Design the shell that holds a small image sensor at the nose of a toy car and is tilted by hand, 14° up and 28° down. Take the tilt axis as the datum. The lens's centre lies 3 mm above it. The sensor block, 6.2 mm square, reaches 2 mm behind the axis; a round shoulder of 6.2 mm ends 2.2 mm ahead of it, and the lens, 5.5 mm, 3.4 mm ahead. A separate lid closes the shell 3 mm behind the axis and lets the flat cable out. The head hangs between two cheeks with 1° of draft, whose faces are 5.68 mm from its middle at the axis and 5.6 mm at their foot, 4.5 mm lower. Two 2 mm pins are fixed in it and turn in the cheeks; they must not touch the sensor. On each pin a silicone washer, 4.2 x 1.2 mm, is squeezed against the cheek and keeps the tilt. 10,000 a year.

At 10,000 a year a small mould pays, so the head is moulded in ABS, which also takes cement for lid and pins. It is a box open at the back, with 1° of draft, and its core leaves through the opening.

The front wall is 1.2 mm thick. The sensor's shoulder stops against it, and the lens ends flush in a 5.6 mm hole. The cavity's corners have a radius of 0.5 mm, not the 0.8 mm of the outside: at 0.8 mm the sensor block's two upper corners would cut 0.03 mm into them, and at 0.5 mm they clear them by 0.09 mm.

The side walls are 2 mm thick, because the pins are held there and must end before the sensor. Outside, each wall has a seat for the washer, 0.65 mm deep at the pin. From its floor to the cheek 0.98 mm remain there, so the 1.2 mm washer is squeezed by 0.22 mm. Two side cores form the seats and the pin holes.

The head is 10.8 mm wide at the lid, with at least 0.2 mm to each cheek. The chin has a radius of 3.5 mm, and a fine groove runs down from the lens.

CAD program (FreeCAD, mm):

```python
"""Camera head. It looks along +z, with y up. The lid's seam is z = 0; the tilt axis runs along x at y = 0, z = 3."""

import math

import FreeCAD as App
import Part
from FreeCAD import Vector

PLAY = 0.2
SEAT = 0.05  # in a cemented seat
DRAFT = 1
WALL = 1.2  # front, top and bottom
CASE_EDGE = 0.8
PIVOT_D = 2
HEAD_HALF, HEAD_SPAN, HEAD_CHIN, HEAD_SIDE = 5.4, (-4.5, 7.5), 3.5, 2  # heights are from the pivot
HEAD_DEPTH = 6.4
HEAD_PIVOT = 3
WASHER_D = 4.2
WASHER_Y = 4.7
LENS_UP = 3
LENS_D = 5.5
HEAD_SEAM = (0.3, 0.15)


def outline(points, radii):
    """A closed wire through these square corners, each rounded to its radius."""
    corners = []
    for i, (point, radius) in enumerate(zip(points, radii)):
        back = (points[i - 1] - point).normalize() * radius
        ahead = (points[(i + 1) % len(points)] - point).normalize() * radius
        middle = point + (back + ahead) * (1 - math.sqrt(0.5))
        corners.append((point + back, middle, point + ahead))
    edges = []
    for i, (start, middle, end) in enumerate(corners):
        if radii[i] > 0:
            edges.append(Part.Arc(start, middle, end).toShape())
        edges.append(Part.LineSegment(end, corners[(i + 1) % len(corners)][0]).toShape())
    return Part.Wire(edges)


def head_section(side, wall, z):
    """The camera head from behind, less these walls and the draft at this depth."""
    inset = z * math.tan(math.radians(DRAFT))
    x = HEAD_HALF - side - inset
    bottom, top = HEAD_SPAN[0] + wall + inset, HEAD_SPAN[1] - wall - inset
    radius = CASE_EDGE - wall / 4 - inset  # the cavity's tighter corners clear the square sensor
    return outline([Vector(-x, bottom, z), Vector(x, bottom, z), Vector(x, top, z), Vector(-x, top, z)], [radius] * 4)


def head_block(side, wall):
    """The drafted block of the head with its round chin, looking along +z."""
    (bottom, top), depth = HEAD_SPAN, HEAD_DEPTH - wall
    block = Part.makeLoft([head_section(side, wall, 0), head_section(side, wall, depth)], True, True)
    profile = outline(
        [
            Vector(-HEAD_HALF, bottom + wall, 0),
            Vector(-HEAD_HALF, bottom + wall, depth),
            Vector(-HEAD_HALF, top - wall, depth),
            Vector(-HEAD_HALF, top - wall, 0),
        ],
        [0, HEAD_CHIN - wall, 0, 0],
    )
    return block.common(Part.Face(profile).extrude(Vector(2 * HEAD_HALF, 0, 0)))


head = head_block(0, 0)

# the seam, from the lens down round the chin
seam_bottom = HEAD_SPAN[0] + HEAD_CHIN / 4
seam = Part.makeBox(
    HEAD_SEAM[0], LENS_UP - seam_bottom, HEAD_CHIN,
    Vector(-HEAD_SEAM[0] / 2, seam_bottom, HEAD_DEPTH - HEAD_CHIN),
)
seam = seam.cut(head.translated(Vector(0, 0, -HEAD_SEAM[1])))
head = head.cut(seam)

head = head.cut(head_block(HEAD_SIDE, WALL))
head = head.cut(Part.makeCylinder((LENS_D + PLAY / 2) / 2, HEAD_DEPTH, Vector(0, LENS_UP, 0)))
head = head.cut(
    Part.makeCylinder((PIVOT_D + SEAT) / 2, 2 * HEAD_HALF, Vector(-HEAD_HALF, 0, HEAD_PIVOT), Vector(1, 0, 0))
)
for side in (-1, 1):  # seats for the friction washers
    head = head.cut(
        Part.makeCylinder(
            (WASHER_D + PLAY) / 2, 2 * (HEAD_HALF - WASHER_Y),
            Vector(side * WASHER_Y, 0, HEAD_PIVOT), Vector(side, 0, 0),
        )
    )

result = head
Part.show(result)
```
